This is the front half of the casing round a mobile robot's controller, 50 a year, indoors. It carries no load but knocks.

Heights are from the floor, the rest from the vertical waist axis.

- Rear half: meets it in a plane 102 behind the axis. Half widths there are 268 at height 115, 250 at 256, 236 at 330 and 229 from 400 up.
- Skirt above: parts from it at 551 on the axis, on a plane climbing rearward at 2.5 degrees.
- Base collar: 272 half wide at the seam, 200 ahead, rim 108 high in front.
- Screw cups: 16 diameter, on both sides, 32 behind the axis at heights 256 and 532.
- Socket wells: 43.6 × 117.6, on both sides, centred 30 ahead at height 479.
- Hatch: 284 × 105, flush, 183 ahead, centred at 508.
- Inside, posts reach 205 sideways and the computer 160 ahead. A bumper stands 205 ahead.

A shell over half a metre wide at 50 a year is too few for an injection mould and too large to print cheaply. I form it from ABS over a one-sided tool, with a nominal 3 mm wall, then rout the edges and openings and paint it.

Forming sets the shape. The sides close in by 1.5 degrees from the seam to the front so that the shell leaves its tool. The corners are round, from about 90 mm at the foot to 44 at the top, which limits thinning.

The foot ends at height 100, hidden 8 mm inside the collar's front rim. The rear edge stops 0.25 mm short of the seam.

The hatch opening is 287 mm wide, 1.5 clear each side. It runs out through the top edge, because the parting line in front lies at about 543 while the hatch reaches 560. Above each socket well about 10 mm of wall is left.

CAD program (CadQuery, mm):

```python
"""Cabinet front."""

import math
import cadquery as cq

SEAM = 0.5  # gap between the front and rear halves; the top edge lies as far below the belt line
SHELL = 3
DRAFT = math.radians(1.5)  # on the formed shells
CABINET_SEAM_Y, CABINET_FOOT, BELT_LINE, BELT_RISE = 102, 100, 551, 2.5  # the belt line parts cabinet and skirt, and climbs rearward
CABINET_FRONT = [(70, 271, -198, 92), (115, 268, -196, 88), (180, 261, -193, 78), (256, 250, -189, 64), (330, 236, -185, 50), (400, 229, -183, 44), (470, 229, -183, 44), (600, 229, -183, 44)]
SIDE_SCREWS = [(32, z) for z in (256, 532)]
CUP_D = 16
HATCH_W, HATCH_H, HATCH_Z, HATCH_R = 284, 105, 508, 12
WELL_Y = -30
WELL_Z = 479
WELL_W = 44
WELL_H = 118


def eased(rows, count):
    """Rows at even steps, on curves that pass through the given ones and never overshoot them."""
    steps = [math.hypot(b[0] - a[0], max(abs(v - u) for u, v in zip(a[1:], b[1:]))) for a, b in zip(rows, rows[1:])]
    rates = [[(v - u) / h for u, v in zip(a, b)] for a, b, h in zip(rows, rows[1:], steps)]
    slopes = [rates[0], *([2 * p * q / (p + q) if p * q > 0 else 0 for p, q in zip(a, b)] for a, b in zip(rates, rates[1:])), rates[-1]]
    out = []
    for i in range(count):
        s, k = i * sum(steps) / (count - 1), 0
        while k < len(steps) - 1 and s > steps[k]:
            s, k = s - steps[k], k + 1
        t, h = s / steps[k], steps[k]
        out.append([(1 + 2 * t) * (1 - t) ** 2 * a + t * (1 - t) ** 2 * h * p + t * t * (3 - 2 * t) * b + t * t * (t - 1) * h * q for a, b, p, q in zip(rows[k], rows[k + 1], slopes[k], slopes[k + 1])])
    return out


def slant(rows, k, value):
    """How much wider a wall is, measured level, where the value climbs along the rows."""
    a, b = rows[max(k - 1, 0)], rows[min(k + 1, len(rows) - 1)]
    return math.hypot(1, (value(b) - value(a)) / (b[0] - a[0]))


def diagonal(row):
    """How far the rounded corner reaches, measured at 45 degrees."""
    return (row[1] - row[2]) / math.sqrt(2) - (math.sqrt(2) - 1) * row[3]


def section(z, near, far, back, y, r):
    """A level outline, open width near at the back and far at the front, with rounded front corners."""
    run = r / math.tan((math.pi / 2 + DRAFT) / 2)
    side_x, side_y = far + run * math.sin(DRAFT), y + run * math.cos(DRAFT)
    return (
        cq.Workplane("XY", origin=(0, 0, z))
        .moveTo(near, back)
        .lineTo(side_x, side_y)
        .tangentArcPoint((far - run, y), relative=False)
        .lineTo(-far + run, y)
        .tangentArcPoint((-side_x, side_y), relative=False)
        .lineTo(-near, back)
        .close()
        .val()
    )


def shell_body(rows, seam, inset=0, count=16, past=0):
    """Half a casing, from its seam to its front wall, drafted toward that wall. inset gives the face inside; past runs on beyond the seam."""
    rows, sections = eased(rows, count), []
    for k, row in enumerate(rows):
        x = row[1] - inset * slant(rows, k, lambda q: q[1])
        y = row[2] + inset * slant(rows, k, lambda q: q[2])
        r = ((x - y) / math.sqrt(2) - diagonal(row) + inset * slant(rows, k, diagonal)) / (math.sqrt(2) - 1)
        near, far = x + past * math.tan(DRAFT), x - (seam - y) * math.tan(DRAFT)
        sections.append(section(row[0], near, far, seam + past, y, r))
    return cq.Workplane(obj=cq.Solid.makeLoft(sections))


def belt(y):
    """Height of the top edge, which climbs rearward."""
    return BELT_LINE - SEAM + y * math.tan(math.radians(BELT_RISE))


def make_cabinet_front():
    shell = shell_body(CABINET_FRONT, CABINET_SEAM_Y, 0, 14, -SEAM / 2).cut(
        shell_body(CABINET_FRONT, CABINET_SEAM_Y, SHELL, 14, 20)
    )
    span = (
        cq.Workplane("YZ")
        .polyline([(-300, CABINET_FOOT), (200, CABINET_FOOT), (200, belt(200)), (-300, belt(-300))])
        .close()
        .extrude(300, both=True)
    )
    cups = cq.Workplane("YZ").pushPoints(SIDE_SCREWS).circle((CUP_D + 0.2) / 2).extrude(300, both=True)
    hatch = (
        cq.Workplane("XZ", origin=(0, -160, HATCH_Z))
        .rect(HATCH_W + 3, HATCH_H + 3)
        .extrude(40)
        .edges("|Y")
        .fillet(HATCH_R + 1.5)
    )
    well = (
        cq.Workplane("YZ", origin=(-300, WELL_Y, WELL_Z))
        .rect(WELL_W, WELL_H)
        .extrude(600)
        .edges("|X")
        .fillet(8)
    )
    return shell.intersect(span).cut(cups).cut(hatch).cut(well)


result = make_cabinet_front()
```
